A dark centre panel dresses the front of an instrument's door. It is pushed by hand when the door is shut and is wiped with 70% ethanol.

Datum: the lower edge of the door's recess, at mid-width.
- The door's face is convex, with a radius of 456.5 mm about a vertical axis.
- The recess is 173.2 wide. Its sides rise to 40.6 above the datum and stand 8 proud of the face; above that the face is plain.
- The panel should stand a little prouder than the recess's sides.
- The door has four 3.4 mm holes, at 60 each side, 18.6 and 108.6 up. Its wall is 6 thick there.
- The door's top edge is 127.6 up. A fixed cover begins 130.6 up.
- No fastener may show in front.
- Door and panel both vary in size by some tenths.

Quantity: 200 a year.

The panel is cast polyurethane from a soft tool, painted, because 200 a year do not pay for a hard mould. It is 172 wide and 127 high, which leaves 0.6 mm at each side and below for the scatter of two painted parts. It stands 10 mm off the door's face, 2 more than the recess's sides.

Solid, it would be a thick slab that shrinks unevenly, so it is hollowed from behind to 4 mm walls. The rim's back follows the door's 456.5 mm radius and lies flat on it.

Four 9 mm bosses meet the door's holes. Each has a blind 2.3 mm hole, 7.6 deep, for a 2.9 x 13 tapping screw put in from inside the door. After 6 mm of door wall the screw has 7 mm of bite, and about 2.5 mm of skin stays closed in front of the hole.

The model, in build123d:

```python
"""Door panel. The front faces +x and z points up. The brief's datum is at y = 0, z = 271.4; the door's face is there at x = 96."""

import math
from build123d import *

X, Y, Z = Vector(1, 0, 0), Vector(0, 1, 0), Vector(0, 0, 1)
BOTH = (-1, 1)
CUT = Mode.SUBTRACT
UP = (Align.CENTER, Align.CENTER, Align.MIN)
HALF = 140
WALL, COVER_BACK, COVER_SIDE, BOW = 4, 1, 74, 22
BOW_R = (HALF**2 + BOW**2) / (2 * BOW)
DOOR_TOP = 399
PANEL_HALF, PANEL_T, PANEL_Z = 86, 10, 272
PANEL_SCREWS = [(s * 60, z) for s in BOTH for z in (290, 380)]
BOSS_BEHIND = 6


def at(point, way=Z, across=None):
    """A place whose z points along way."""
    return Location(Plane(Vector(point), x_dir=across or (Y if abs(way.X) > 0.9 else X), z_dir=way))


def bow_x(y, proud=0):
    """The covers' bowed face at y."""
    return COVER_SIDE + BOW - BOW_R + math.sqrt((BOW_R + proud) ** 2 - y**2)


def rods(points, way, d, length, mode=Mode.ADD):
    with Locations(*[at(p, way) for p in points]):
        Cylinder(d / 2, length, align=UP, mode=mode)


def holes(points, way, d, depth):
    rods(points, way, d, depth, CUT)


def bowed(proud, half, z0, z1, corner=0, back=COVER_BACK):
    """A prism with the covers' bowed face."""
    with BuildPart() as part:
        with BuildSketch(Plane.XY.offset(z0)) as plan:
            with BuildLine():
                Polyline((bow_x(half, proud), -half), (back, -half), (back, half), (bow_x(half, proud), half))
                ThreePointArc((bow_x(half, proud), half), (bow_x(0, proud), 0), (bow_x(half, proud), -half))
            make_face()
            if corner:
                fillet(plan.vertices().group_by(Axis.X)[-1], corner)
        extrude(amount=z1 - z0)
    return part.part


def boss_faces(screws):
    return [(round(bow_x(y) - BOSS_BEHIND, 1), y, z) for y, z in screws]


z0 = PANEL_Z
z1 = DOOR_TOP
hollow_to = DOOR_TOP - WALL
screws = PANEL_SCREWS

with BuildPart() as panel:
    add(bowed(PANEL_T, PANEL_HALF, z0, z1, 2))
    add(bowed(PANEL_T - WALL, PANEL_HALF - WALL, z0 + WALL, hollow_to), mode=CUT)
    rods(boss_faces(screws), X, 9, BOSS_BEHIND + PANEL_T - 2)
    add(bowed(0, HALF, z0, z1), mode=CUT)
    holes(boss_faces(screws), X, 2.3, BOSS_BEHIND + 7.6)

result = panel.part
```
